The lift cylinder of this toy crane is a 5 ml syringe, nozzle down. Its lower end needs a seat that rocks between the two mast frames.

Datum: centre of the seat, on the rocking axis. The frames are 3 mm thick, centred 23.5 mm either side, each with a round 7.6 mm hole on the axis. The seat is trapped between them during assembly.

The barrel is 13.8 mm across with a flat shoulder, which must stand 1.5 mm above the axis. The nozzle is 9 mm long and 4.54 mm across at its root, tapering by 6%. At least 5 mm of it must stay free below for a hose, which also holds the barrel down.

The cylinder rocks by 28° and pushes with 15 N at worst. There may be drips of water. No glue, no tools; 10,000 a year.

The nozzle is a poor place to take 15 N, so the barrel's flat shoulder does it, standing on a flat piece. In 3 mm plywood that face lies 1.5 mm above the axis, as asked, and 6 mm of nozzle remains for the hose.

The piece is laser-cut: a 25 mm disc with two arms, 11 mm wide. The arms end in flat tabs, 6.5 x 3 mm. These measure 7.16 mm across their corners and turn in the 7.6 mm holes, so no pin or bush is needed. The arms' shoulders stand 0.5 mm from each frame and keep the cylinder central. The tabs reach 5 mm past the frames.

The middle hole is 4.44 mm, a light wedge on the nozzle's root. It only centres the barrel.

Bending at the hole is 7.5 N × 23.5 mm / 31 mm³, about 6 MPa.

The part in CadQuery (millimetres):

```python
"""Barrel rocker. The barrel's shoulder pushes on it, and the nozzle passes through.

The underside lies on z = 0, so the rocking axis runs along X at z = PLY / 2.
"""

import cadquery as cq

PLY = 3  # set to the measured thickness of each batch: the lengths of the arms and tabs follow it
UPRIGHT_X = 23.5
JOURNAL = 6.5
JOURNAL_PROUD = 5
JOURNAL_CHAMFER = 0.4
ROCKER_DISC = 25
BARREL_ARM = 11
ROCKER_END_PLAY = 0.5
NOZZLE_GRIP = 0.1  # on the root of the crane barrel's nozzle
LUER_TIP = 4
LUER_LENGTH = 9
LUER_TAPER = 0.06
LUER_ROOT = LUER_TIP + LUER_TAPER * LUER_LENGTH


def rocker_blank(plate_x, arm):
    """A disc with two arms, whose journals pass through the plates at +-plate_x."""
    journals = (
        cq.Workplane("XY")
        .rect(2 * (plate_x + JOURNAL_PROUD) + PLY, JOURNAL)
        .extrude(PLY)
        .edges("|Z")
        .chamfer(JOURNAL_CHAMFER)
    )
    arms = cq.Workplane("XY").rect(2 * (plate_x - ROCKER_END_PLAY) - PLY, arm).extrude(PLY)
    disc = cq.Workplane("XY").circle(ROCKER_DISC / 2).extrude(PLY)
    return journals.union(arms).union(disc)


blank = rocker_blank(UPRIGHT_X, BARREL_ARM)
result = blank.faces(">Z").workplane(origin=(0, 0, PLY)).hole(LUER_ROOT - NOZZLE_GRIP)
```
